This part ties the upper fixing of a wheel servo to the outer arm of the yoke above it, on a robot's lower leg. The datum is a point on the arm's flat outer face, which has M3 holes 7 mm to each side of it (3.1 mm, for location) and 7 mm below. The servo's two M3 screws come through 14.15 mm below the datum, 5 mm to each side, out of 6 mm spacers that end level with the arm's face. A bracket's web crosses 18 mm above the datum, and 18.7 mm below it the servo's case starts and stands out 1.5 mm past the arm's face. The pull or push along the part reaches 51 N, with 0.5 N·m of bending in its own plane, and the robot needs six of them a year.

The room above and below settles the length. The servo's case stands out past the arm's face, so the plate has to stop before it. I end it 3.5 mm past the servo's screws, 1 mm short of the case, and start it 1 mm under the bracket's web. That makes it 34.65 mm long and 20 mm wide.

It is a flat laser-cut piece of 2 mm 5052. The narrowest section runs through the middle bore and the two side holes, where 6.3 mm of width is left: 51 N / 12.6 mm² is 4 MPa, and the bending adds about 8 MPa.

The two side holes are 3.1 mm and fix the plate's angle on the arm. The other holes are 3.4 mm, so the long servo screws find their way through. The bolt circle has a fourth hole above, which stays empty, as does the 7.5 mm bore.

The part in FreeCAD (millimetres):

```python
"""Ear plate. x runs down the leg from the knee's axis; the brief's datum lies at x = 44, y = 0, and the arm's outer face on z = 0."""

import FreeCAD as App
import Part
from FreeCAD import Vector
from math import cos, radians, sin

HIP_DROP = 26  # from a joint's axis to the back of its bracket
SHANK = 93
M3_CLEAR = 3.4
M3_FIT = 3.1  # two opposite holes of each leg joint are drilled close, to centre and clock it
SHEET_T = 2
LINK_W = 20
PATTERN_D, PATTERN_BORE = 14, 7.5  # the four-hole pattern of 25T servo discs
YOKE_REACH = 18
PLATE_CORNER = 1
SHANK_PLATE_START, EAR_MARGIN = 27, 3.5  # from the knee's axis; past the ear screws
CASE_L, CASE_AXIS = 40.4, 10.1  # the wheel servo: standard 40 g size
EAR_PITCH = 49.5
EAR_ACROSS = 10
CASE_MID = SHANK - (CASE_L / 2 - CASE_AXIS)
UPPER_EAR = CASE_MID - EAR_PITCH / 2
YOKE_PATTERN = HIP_DROP + YOKE_REACH


def pattern(start=45, count=4, at=(0, 0)):
    """Holes of the servo disc pattern, a quarter turn apart."""
    return [(at[0] + PATTERN_D / 2 * cos(radians(start + 90 * i)), at[1] + PATTERN_D / 2 * sin(radians(start + 90 * i))) for i in range(count)]


EAR_SIDES = (-EAR_ACROSS / 2, EAR_ACROSS / 2)


def drill(x, y, diameter):
    return Part.makeCylinder(diameter / 2, SHEET_T + 2, Vector(x, y, -1))


def joint_holes(points):
    """Screw holes of a leg joint; the first and the one opposite locate it."""
    return [drill(x, y, M3_FIT) for x, y in points[::2]] + [drill(x, y, M3_CLEAR) for x, y in points[1::2]]


ears = [UPPER_EAR]

plate = Part.makeBox(ears[-1] + EAR_MARGIN - SHANK_PLATE_START, LINK_W, SHEET_T, Vector(SHANK_PLATE_START, -LINK_W / 2, 0))
plate = plate.makeFillet(PLATE_CORNER, [e for e in plate.Edges if e.BoundBox.ZLength > SHEET_T / 2])

holes = [drill(YOKE_PATTERN, 0, PATTERN_BORE)]
holes += joint_holes(pattern(90, 4, (YOKE_PATTERN, 0)))
holes += [drill(x, y, M3_CLEAR) for x in ears for y in EAR_SIDES]

result = plate.cut(holes)
Part.show(result)
```
